- Endless track for a 27 kg skid-steered robot, used on stairs, mud and floors at 1.2 m/s.
- Two pulleys of 75.5 mm radius, 500 mm apart, with 48 teeth of 10 mm pitch. The axles should run 80 to 90 mm above the ground. The rear one slides in by 16 mm to put the track on, and out by 5 mm to tension it.
- Across the track, from its inner edge: the driving pulley spans 30 to 80 mm, the rear one 5 to 80 mm. Both have a groove 7 mm wide and 5.4 mm deep, centred at 55 mm.
- Beside the driving pulley a fixed shoe of 75 mm radius fills 0 to 26.5 mm.
- Fixed skids support both straight runs at 43 to 51 mm, and the lower one also at 0 to 7 mm and 59 to 67 mm.
- Pull 200 N at peak; the robot may drop 170 mm onto it.
- Turning on the spot pushes it sideways.
- 120 a year; a mould is allowed.

An endless loop has no joint to open, so the track is pressed and cured in one piece, in urethane rubber over woven aramid. It has 148 teeth, 1480 mm at the pitch line, and is 80 mm wide.

The plies, 53 and 23 mm wide, carry 300 N per mm at 1% stretch. The 200 N pull hardly lengthens them, so the teeth keep their pitch. They part by 4 mm under the guide rib.

That rib, 6 mm wide and 5 mm high, runs in the pulleys' grooves and between the skids, and holds the track in turns. The inner 30 mm have no teeth, so they slide smoothly over the shoe.

The back is only 2 mm thick, to bend easily. The 37 cleats, 7.5 mm high, each stand over a tooth, every fourth one, so tooth and cleat stiffen the thin back at the same places. The axle then runs 85 mm above the ground.

The part in CadQuery (millimetres):

```python
"""Main track."""

import math
import cadquery as cq

WHEELBASE = 500
PULLEY_R = 75.5
CORD = 0.9
BELT_BACK, BELT_TOOTH, RIB_W, RIB_H = 2, (5.3, 3.5, 2.5), 6, 5  # tooth: root, tip, height
PLY_T, PLY_GAP = 0.6, 4  # the two cord plies in the track's back, and the width of rubber between them, under the guide rib
CLEAT = (9, 6, 7.5)  # root, tip, height
TRACK_X, TRACK_W, TRACK_TEETH, TRACK_CLEATS = 132, 80, 148, 37
PULLEY_X = 162
PULLEY_W = 50
TRACK_RIB_X = PULLEY_X + PULLEY_W / 2


def polar(radius, angle, about=(0, 0)):
    return (about[0] + radius * math.cos(math.radians(angle)), about[1] + radius * math.sin(math.radians(angle)))


def wrap(grow, width, z=0):
    """A solid filling a band drawn round both pulleys, grown outward from their faces."""
    r = PULLEY_R + grow
    return cq.Workplane("XY", origin=(WHEELBASE / 2, 0, z)).slot2D(WHEELBASE + 2 * r, 2 * r).extrude(width)


def belt_place(s):
    """The place on the track's inner face at s, a share of its length from 0 to 1, along its cords from the far side of the pulley at the origin; y points outward."""
    quarter = (PULLEY_R + CORD) * math.pi / 2
    half = 2 * quarter + WHEELBASE
    s = s * 2 * half
    side, s = (1, s) if s <= half else (-1, 2 * half - s)
    if s <= quarter:
        normal = 180 - math.degrees(s / (PULLEY_R + CORD))
        point = polar(PULLEY_R, normal)
    elif s <= quarter + WHEELBASE:
        normal = 90
        point = (s - quarter, PULLEY_R)
    else:
        normal = math.degrees((half - s) / (PULLEY_R + CORD))
        point = polar(PULLEY_R, normal, (WHEELBASE, 0))
    return cq.Location(cq.Vector(point[0], side * point[1], 0), cq.Vector(0, 0, 1), side * normal - 90)


def ply(width, z):
    """An endless cord ply on a belt's pitch line."""
    return wrap(CORD + PLY_T / 2, width, z).cut(wrap(CORD - PLY_T / 2, width, z))


def ply_spans(width, seam):
    """Where each of a belt's two plies begins, and its width."""
    return [(0, seam - PLY_GAP / 2), (seam + PLY_GAP / 2, width - seam - PLY_GAP / 2)]


width = TRACK_W
smooth = PULLEY_X - TRACK_X
rib_z = TRACK_RIB_X - TRACK_X
cleat_start = 0.5

(root, tip, high), (heel, toe, tall) = BELT_TOOTH, CLEAT

cleat_sketch = (
    cq.Sketch()
    .push([belt_place((k + cleat_start) / TRACK_CLEATS) for k in range(TRACK_CLEATS)])
    .polygon([
        (-heel / 2, 1.5),
        (heel / 2, 1.5),
        (toe / 2, BELT_BACK + tall),
        (-toe / 2, BELT_BACK + tall),
        (-heel / 2, 1.5),
    ])
    .reset()
)
tooth_sketch = (
    cq.Sketch()
    .push([belt_place(k / TRACK_TEETH) for k in range(TRACK_TEETH)])
    .polygon([
        (-tip / 2, -high),
        (tip / 2, -high),
        (root / 2, 0),
        (root / 2, 1),
        (-root / 2, 1),
        (-root / 2, 0),
        (-tip / 2, -high),
    ])
    .reset()
)

cleats = cq.Workplane("XY").placeSketch(cleat_sketch).extrude(width)
teeth = cq.Workplane("XY", origin=(0, 0, smooth)).placeSketch(tooth_sketch).extrude(width - smooth)

# guide rib
rib = wrap(0.5, RIB_W, rib_z - RIB_W / 2).cut(wrap(-RIB_H, RIB_W, rib_z - RIB_W / 2))

result = wrap(BELT_BACK, width).cut(wrap(0, width)).union(cleats).union(teeth).union(rib)
for z, ply_width in ply_spans(width, rib_z):
    result = result.cut(ply(ply_width, z))
```
